Two gas springs that balance a chamber's lid pull on a cross bar, and this lug ties the middle of that bar to the chamber's stainless wall. With the bar's axis as datum, the wall (330 mm outside diameter) lies 25 mm inward, the deck 33 mm below, and the springs 60 mm to either side; the bar is 12 mm thick with a knurl of 12.06 mm, and must neither turn nor slide. The springs pull upward with up to 640 N together, 11 to 17 degrees outward from the vertical, or with 320 N on one side if the other fails; the outer end also has to take an earthing stud with a 10 mm flange, and 20 lugs are needed a year.

I cut the lug from 12 mm plate of 304L, which welds to the chamber without a change of metal. It is 44 mm high at the wall and tapers to 22 at its outer end.

The upward pull is 627 N at 25 mm from the weld, so the root bends with 15.7 N m. Its section modulus is 12 × 44² / 6 = 3,872 mm³, which gives 4 MPa. One spring alone twists the lug with 320 × 0.06 = 19 N m, about 15 MPa just behind the hole. Both are small, so the bar and the stud set the thickness, not the strength.

The hole is reamed to 12 mm, and the bar's knurl bites by 0.06. A 0.5 mm chamfer on one side leads it in. Beyond the hole 7 mm of metal remain, and the 12 × 22 end face holds the stud's flange.

The part in CadQuery (millimetres):

```python
"""Spring lug."""

import cadquery as cq

LEAD_IN = 0.5
SHELL_D = 330
PIVOT_Y = 190
SPRING_BAR_D = 12
LUG_T = 12
LUG_END = 13

result = (
    cq.Workplane("XY")
    .workplane(offset=-LUG_T / 2)
    .polyline([(SHELL_D / 2 - PIVOT_Y, -22), (LUG_END, -11), (LUG_END, 11), (SHELL_D / 2 - PIVOT_Y, 22)])
    .close()
    .extrude(LUG_T)
    .faces(">Z")
    .workplane(origin=(0, 0, 0))
    .hole(SPRING_BAR_D)
    .faces(">Z")
    .edges("%CIRCLE")
    .chamfer(LEAD_IN)
)
```
